A robotic mower needs a skid under its nose and another under its tail, which slides over the edge of a bank and also holds a boundary-wire pickup coil close to the ground. It mounts under a flat chassis floor that lies 80 mm above the ground, and must leave at least 20 mm of ground clearance. Measured from its centre, the floor has a 9 mm hole for the coil's lead, two 3.3 mm holes 13.3 mm to either side for 2.9 x 13 mm tapping screws from above, through 4 mm of floor, and a round, hollow spigot 38.4 mm across, 35 mm inside and 6 mm deep that carries an O-ring of 2 mm cord. The coil is a ferrite rod 12 mm across and 28 mm long, which stands upright. Knocks reach 400 N, in wet grass and grit; 6,000 are needed a year.

The skid has to slide, take knocks and let the wire's field through, which rules out a metal cup. Glass-filled nylon is tough and wears slowly, and 6,000 a year carry a small mould.

The body is 55 mm deep, which leaves 25 mm of clearance. Its underside is a ball of 23.4 mm radius ending in a 9 mm flat, so it rides up on an edge from any direction. The wall is 3 mm. Under the coil the sole is 6 mm thick, as wear there would open the coil's seat. A socket 8 mm deep holds the rod upright.

Two bosses with pilot holes take the screws from above, so no screw head faces the ground. Six shallow ribs up the wall stop 4 mm below the rim and carry the O-ring, which seals between the spigot and the wall. A collar stiffens the rim.

The model, in CadQuery:

```python
"""Support dome. A skid of glass-filled nylon with a thick sole, for banks."""

import math
import cadquery as cq

SIDES = (1, -1)
FLOOR_Z = 80
DOME_R = 24
DOME_COLLAR_R = 25.5
DOME_FLAT_R = 4.5
DOME_LOW_Z, DOME_SOLE, DOME_SCREW_X = 25, 6, 13.3  # z = 0 is the ground
COIL_Z = DOME_LOW_Z + DOME_SOLE


def tan(degrees):
    return math.tan(math.radians(degrees))


def polar(r, degrees):
    return r * math.cos(math.radians(degrees)), r * math.sin(math.radians(degrees))


def peg(at, d, tip, root, draft=0.6):
    """A boss or core pin along z: d across at its tip, wider toward its root."""
    h = abs(root - tip)
    return cq.Solid.makeCone(d / 2, d / 2 + h * tan(draft), h, cq.Vector(at[0], at[1], tip), cq.Vector(0, 0, root - tip))


def rib(a, b, t, tip, root, draft=0.6):
    """A rib from a to b in plan, t thick at its tip."""
    a, b = cq.Vector(a[0], a[1], tip), cq.Vector(b[0], b[1], tip)
    along = b - a
    more = abs(root - tip) * tan(draft)
    return (
        cq.Workplane(cq.Plane(origin=(a + b) * 0.5, xDir=along, normal=(0, 0, 1)))
        .rect(along.Length, t)
        .workplane(offset=root - tip)
        .rect(along.Length + 2 * more, t + 2 * more)
        .loft(ruled=True)
    )


def turned(*corners):
    """A body of revolution about z from its (r, z) corners."""
    return cq.Workplane("XZ").polyline(corners).close().revolve(360, (0, 0, 0), (0, 1, 0))


def dome_body(wall):
    r = DOME_R - 0.6 - wall
    waist = DOME_LOW_Z + math.sqrt((r + wall) ** 2 - DOME_FLAT_R ** 2)
    sole = waist - math.sqrt(r ** 2 - DOME_FLAT_R ** 2)
    x, z = polar(r, -45)
    return (
        cq.Workplane("XZ")
        .moveTo(DOME_FLAT_R, sole)
        .lineTo(0, sole)
        .lineTo(0, FLOOR_Z + wall)
        .lineTo(r + 0.6, FLOOR_Z + wall)
        .lineTo(r, waist)
        .threePointArc((x, waist + z), (DOME_FLAT_R, sole))
        .close()
        .revolve(360, (0, 0, 0), (0, 1, 0))
    )


bosses = [(sx * DOME_SCREW_X, 0) for sx in SIDES]
inside = cq.Workplane(obj=peg((0, 0), 15, COIL_Z + 8, DOME_LOW_Z))
for at in bosses:
    inside = inside.union(peg(at, 5.5, FLOOR_Z, DOME_LOW_Z, 0.55))
for a in range(30, 390, 60):  # these carry the O-ring
    inside = inside.union(rib(polar(20.4, a), polar(DOME_R, a), 1.6, FLOOR_Z - 4, DOME_LOW_Z))
inside = inside.cut(peg((0, 0), 12.06, COIL_Z, COIL_Z + 9))
for at in bosses:
    inside = inside.cut(peg(at, 1.9, FLOOR_Z - 20, FLOOR_Z + 1, 0.55))

collar = turned((0, FLOOR_Z - 4), (DOME_COLLAR_R - 0.8, FLOOR_Z - 4), (DOME_COLLAR_R - 0.1, FLOOR_Z - 3.2), (DOME_COLLAR_R, FLOOR_Z), (0, FLOOR_Z))
dome = dome_body(0).union(collar).cut(dome_body(3).cut(inside))

result = dome
```
